Two pulleys inside a wire saw's wet hood turn the diamond wire through 90°. This part is the pulley's body, between bearings and tyre.

- Datum: the plane of the wire. A tyre 10 mm wide is cast on at 66 mm diameter, centred on it.
- A matched pair of sealed ball bearings, 12 x 28 x 16 mm together, is centred on the datum. It turns with their outer rings and holds them both ways.
- Behind, the fixed axle has a 23 mm step from 8.8 to 10.6 mm, then widens to 32 mm.
- In front, a fixed cap has a 27 mm step from 9.8 to 11.6 mm, then widens to 38 mm.
- Gritty coolant sprays on the pulley, so both gaps must be narrow.
- Load: 45 N on the bearings, from 32 N in the wire.
- Speed: 4,000 rpm, reversing all day. Only the wire drives it.
- 60 a year.

The wire itself has to speed this pulley up at every reversal, so weight far from the axis is what to avoid. I choose 6061 aluminium, turned from bar, lightened on the mill and balanced for 4,000 rpm.

Between boss and rim both faces are recessed to a web of 5 mm, with six 6 mm holes. At the rim a 3 mm ring keeps the full 10 mm width, to back the tyre.

The wire's pull stands still while the outer rings turn under it, which would make a loose ring creep. So the bore is 28 P7, a press fit. A shoulder with a 24 mm hole stops the bearings behind, and a circlip groove holds them in front.

Both ends of the boss are labyrinths. The axle's step runs in the 24 mm hole and the cap's step in the front of the bore, each with about 0.5 mm all round, and the boss's faces stay 0.6 mm clear.

The model, in OpenSCAD:

```openscad
// Lead hub.

$fn = 192;

LEAD_R = 40;
RIM_WIDE = 10;
RIM_DEEP = 7;
HUB_BOSS = 38;
HUB_WEB = 5;
HUB_SEAT_D = 27.98;  // seat 28 P7
HUB_CLIP = [29.4, [8, 9.3]];  // groove to DIN 472
HUB_HOLE = 6;
PULLEY_BEARING = 8;

eps = 0.01;
corner = 1;  // fillet between boss and disc
seat = 2 * (LEAD_R - RIM_DEEP);
half = RIM_WIDE / 2;

// From and to which diameter both faces are thinned to the web.
hub_recess = [HUB_BOSS + 4, seat - 6];

function arc(centre, r, from, to, steps = 24) =
    [for (k = [0 : steps])
        let (a = from + (to - from) * k / steps)
        centre + r * [cos(a), sin(a)]];

// Half section of a groove between two diameters, over a span of z.
module groove(root, crest, span) {
    translate([crest / 2, span[0]])
        square([(root - crest) / 2, span[1] - span[0]]);
}

module hub_section() {
    difference() {
        polygon(concat(
            [[12, -10], [HUB_BOSS / 2, -10]],
            arc([HUB_BOSS / 2 + corner, -half - corner], corner, 180, 90),
            [[seat / 2, -half], [seat / 2, half]],
            arc([HUB_BOSS / 2 + corner, half + corner], corner, 270, 180),
            [[HUB_BOSS / 2, 11], [28.6 / 2, 11], [HUB_SEAT_D / 2, 10.4],
             [HUB_SEAT_D / 2, -PULLEY_BEARING], [12, -PULLEY_BEARING]]
        ));
        groove(HUB_CLIP[0], 24, HUB_CLIP[1]);
        groove(hub_recess[1], hub_recess[0], [-half - eps, -HUB_WEB / 2]);
        groove(hub_recess[1], hub_recess[0], [HUB_WEB / 2, half + eps]);
    }
}

difference() {
    rotate_extrude() hub_section();
    for (k = [0 : 5])
        rotate([0, 0, 60 * k])
            translate([(hub_recess[0] + hub_recess[1]) / 4, 0, -half])
                cylinder(d = HUB_HOLE, h = RIM_WIDE);
}
```
